A vehicle's 62 kg battery and its electrics lie in a box, and this part is its floor and long walls; 50 a year. From the middle of the underside, the roof is welded on at height 218.5 mm, posts outside the walls end at y ±830, runners carry the floor at x ±190 to ±220, and steered drives sweep past at x ±230; from below come M5 at x ±175, y −790, −515, −260 for battery rails 422 mm across, M8 at ±175, −755, −315, and M6 at ±20, −110; ±170, 235; ±170, 730. Each wall takes cable frames at y ±108, height 164 (150 × 18 mm, M5 at ±87), between them at y 0 an 8 mm grommet for a stop button's cable, and for end panels 8 mm screws 75 in, at heights 25, 70, 110, 148, and 5 mm pins 20 and 80 in, at 47.5 and 129; hands reach plugs within y ±180 and, at +x, fuses near y 300.

The floor and both walls are one sheet of 2.5 mm S235, laser cut and folded to a U, so no seam runs along the floor. At 440 mm outside it clears the sweeping drives by 10 a side, and the 435 inside leaves 6.5 beside each battery rail. The rails partly overlie the runners, so the thin floor spans little under the battery.

Each wall gets two 150 × 18 cable windows and a 400 × 92 hatch in its middle for the plugs. The +x wall has a further 150 × 120 opening at the fuses. Small 6.4 mm holes take clinched M5 nuts for frames and covers, since 2.5 mm is too thin for a good thread. Near each end, holes take the end panels' screws and guide pins. The cut edges of ends, walls, hatches and windows are chamfered 0.3, because hands and cables meet them.

The part in CadQuery (millimetres):

```python
"""Tray."""

import cadquery as cq

TUBE_H = 40
BEAM_Z = 410  # underside of the vehicle's frame; this and the other Z sizes are heights above the ground, and the tray's underside is at BOX_Z
UPPER_Z = BEAM_Z + TUBE_H
BOX_W, BOX_L, BOX_Z = 440, 1660, 230
TRAY_T = 2.5
ROOF_T = 1.5
BEND_R = 2.5
ROOF_Z = UPPER_Z - ROOF_T
PANEL_SCREW_IN = 75
SHOULDER_D = 8
LOWER_SCREW_ZS, UPPER_SCREW_ZS = (255, 300), (340, 378)  # all below the vehicle's frame and the plates that carry its drives
PRESS_NUT_HOLE = 6.4
PANEL_PIN_D = 5
PANEL_PIN_INS = (20, 80)
ENTRY_Y = 108
ENTRY_Z = 394
ENTRY_WINDOW = (150, 18)
ENTRY_R = 4
ENTRY_SCREWS = 174
GROMMET_D = 8
HATCH_Z = 298
HATCH_OPENING = (400, 92)
HATCH_R = 10
HATCH_SCREWS = (426, 70)
FUSE_HATCH_AT = (326, 316)
FUSE_OPENING = (150, 120)
FUSE_HATCH_SCREWS = (174, 90)
SLED_SCREWS = [(x, y) for x in (-20, 20) for y in (-110,)] + [(x, y) for x in (-170, 170) for y in (235, 730)]
BATTERY_Y = -515
GLIDE_SCREW_X, GLIDE_SCREW_YS, BATTERY_HOLE = 175, (-790, -515, -260), 10
BATTERY_SCREWS = [(side * GLIDE_SCREW_X, y) for side in (-1, 1) for y in (-240, 200)]  # they meet their holes one way round only
CLEAR = {3: 3.4, 4: 4.5, 5: 5.5, 6: 6.6, 8: 9, 10: 11, 12: 13.5}
FINE_BREAK = 0.3
PANEL_BOLTS = [(side * (BOX_L / 2 - PANEL_SCREW_IN), z) for side in (-1, 1) for z in LOWER_SCREW_ZS + UPPER_SCREW_ZS]
PANEL_PINS = [(side * (BOX_L / 2 - depth), sum(zs) / 2) for side in (-1, 1) for zs in (LOWER_SCREW_ZS, UPPER_SCREW_ZS) for depth in PANEL_PIN_INS]
ENTRY_BOLTS = [(side * ENTRY_Y + end * ENTRY_SCREWS / 2, ENTRY_Z) for side in (-1, 1) for end in (-1, 1)]
HATCH_HOLES = [(side * HATCH_SCREWS[0] / 2, end * HATCH_SCREWS[1] / 2) for side in (-1, 1) for end in (-1, 1)]
WALL_NUTS = ENTRY_BOLTS + [(y, HATCH_Z + z) for y, z in HATCH_HOLES]
FUSE_HATCH_HOLES = [(side * FUSE_HATCH_SCREWS[0] / 2, end * FUSE_HATCH_SCREWS[1] / 2) for side in (-1, 1) for end in (-1, 1)]
FUSE_HATCH_NUTS = [(FUSE_HATCH_AT[0] + y, FUSE_HATCH_AT[1] + z) for y, z in FUSE_HATCH_HOLES]
BATTERY_BOLTS = [(x, BATTERY_Y + y) for x, y in BATTERY_SCREWS]
GLIDE_BOLTS = [(side * GLIDE_SCREW_X, y) for side in (-1, 1) for y in GLIDE_SCREW_YS]


def trough(width, height, radius, z):
    """A block along the tray with its two lower long edges rounded."""
    return (
        cq.Workplane("XY", origin=(0, 0, z))
        .box(width, BOX_L, height, centered=(True, True, False))
        .edges("|Y and <Z")
        .fillet(radius)
    )


def wall_plane(x):
    """A plane across the walls, with heights above the ground."""
    return cq.Workplane("YZ", origin=(x, 0, -BOX_Z))


def window(spots, width, height, radius, x0=-BOX_W / 2):
    return (
        wall_plane(x0)
        .pushPoints(spots)
        .rect(width, height)
        .extrude(BOX_W / 2 - x0)
        .edges("|X")
        .fillet(radius)
    )


def wall_holes(spots, d, x0=-BOX_W / 2):
    return wall_plane(x0).pushPoints(spots).circle(d / 2).extrude(BOX_W / 2 - x0)


def floor_holes(spots, d):
    return cq.Workplane("XY").pushPoints(spots).circle(d / 2).extrude(TRAY_T)


# sheet folded to a U
height = ROOF_Z - BOX_Z
part = trough(BOX_W, height, BEND_R + TRAY_T, 0).cut(
    trough(BOX_W - 2 * TRAY_T, height - TRAY_T, BEND_R, TRAY_T)
)

# openings in the walls
part = (
    part.cut(window([(side * ENTRY_Y, ENTRY_Z) for side in (-1, 1)], *ENTRY_WINDOW, ENTRY_R))
    .cut(window([(0, HATCH_Z)], *HATCH_OPENING, HATCH_R))
    .cut(window([FUSE_HATCH_AT], *FUSE_OPENING, HATCH_R, x0=0))
)

# break the rims of the sheet and of its openings, without the short edges across the sheet and the bend lines
part = (
    part.faces("|X or <Y or >Y")
    .edges()
    .filter(lambda e: e.Length() > TRAY_T + 0.01 and abs(e.Center().z - TRAY_T - BEND_R) > 0.01)
    .chamfer(FINE_BREAK)
)

# round holes
result = (
    part.cut(wall_holes(WALL_NUTS, PRESS_NUT_HOLE))
    .cut(wall_holes(FUSE_HATCH_NUTS, PRESS_NUT_HOLE, x0=0))
    .cut(wall_holes(PANEL_BOLTS, CLEAR[SHOULDER_D]))
    .cut(wall_holes(PANEL_PINS, PANEL_PIN_D))
    .cut(wall_holes([(0, ENTRY_Z)], GROMMET_D))
    .cut(floor_holes(SLED_SCREWS, CLEAR[6]))
    .cut(floor_holes(GLIDE_BOLTS, CLEAR[5]))
    .cut(floor_holes(BATTERY_BOLTS, BATTERY_HOLE))
)
```
